Two-link lamp arms lock with one knob at the elbow. Each link ends there in a hub, and the two hubs of an elbow face each other.

Datum: where the link's axis crosses the elbow's axis.

- Between the hubs lies a friction ring, 15 mm inside and 22 mm outside. Both its sides are hollowed to a ball of 11.5 mm radius, with centres 19 mm apart. The hubs must not touch each other.
- An M6 bolt runs along the elbow's axis and pulls with about 1.2 kN.
- From the outer side the bolt draws in a wedge, 11.9 mm across. When tight, its tip is 2 mm past the datum; allow another 1.5 mm.
- The wedge drives a 5 mm rod outward along the link.
- The link's tube has an M10 x 1 male stub, 12 mm long, and a 14 mm shoulder that seats 28 mm from the datum.
- The elbow should hold 2 N m.
- Annual quantity: 160.

The friction ring needs a true ball, so this is a turned part: a sphere of 11.5 mm radius on a 14 mm neck, from 6061 bar. Faces and cross bore are then milled with the neck in V-blocks.

Flats at 9 mm each side of the datum leave 1 mm between two hubs 19 mm apart. Each flat is 14.3 mm across, smaller than the ring's 15 mm bore, so only the ball touches the ring.

The wedge's bore is 12 mm and stops 4 mm past the datum, which gives the tip 2 mm of further travel. Behind it 5 mm of metal remain, with a 6.2 mm hole for the bolt. At the outer flat the wall round this bore is thin, about 1 mm.

The neck ends at 28 mm, where the tube's shoulder seats. Its M10 x 1 thread is 13 mm deep for the 12 mm stub and leaves 2 mm of wall. A 5.2 mm bore guides the rod to the wedge.

The part in CadQuery (millimetres):

```python
"""Elbow hub."""

import math
import cadquery as cq

FINE_PITCH = 1
DRILL_POINT = 118
LEAD_IN = 0.3
HUB_R, HUB_FLAT, HUB_NECK_D, HUB_NECK_L, HUB_BORE, HUB_FLOOR, HUB_THREAD, HUB_THREAD_L = 11.5, 9, 14, 28, 12, 4, 10, 13
TUBE_BORE = 5.2
WEDGE_BORE = 6.2


def tan(degrees):
    return math.tan(math.radians(degrees))


def tapped(d, depth, pitch):
    """A blind thread, drilled two pitches deeper."""
    drill_r = (d - pitch) / 2
    drill_depth = depth + 2 * pitch
    return (
        cq.Workplane("XZ")
        .polyline([
            (0, 0),
            (d / 2, 0),
            (d / 2, -depth),
            (drill_r, -depth),
            (drill_r, -drill_depth),
            (0, -drill_depth - drill_r / tan(DRILL_POINT / 2)),
        ])
        .close()
        .revolve(360, (0, 0), (0, 1))
    )


hub = (
    cq.Workplane("XY")
    .sphere(HUB_R)
    .intersect(cq.Workplane("XY").box(2 * HUB_FLAT, 3 * HUB_R, 3 * HUB_R))
    .union(cq.Workplane("XY").circle(HUB_NECK_D / 2).extrude(HUB_NECK_L))
    .cut(tapped(HUB_THREAD, HUB_THREAD_L, FINE_PITCH).translate((0, 0, HUB_NECK_L)))
    .cut(cq.Workplane("XY").circle(TUBE_BORE / 2).extrude(HUB_NECK_L))
    .faces(">X")
    .workplane(origin=(0, 0, 0))
    .cboreHole(WEDGE_BORE, HUB_BORE, HUB_FLAT + HUB_FLOOR)
    .faces(">X")
    .edges(cq.selectors.RadiusNthSelector(0))
    .chamfer(LEAD_IN)
)

result = hub
```
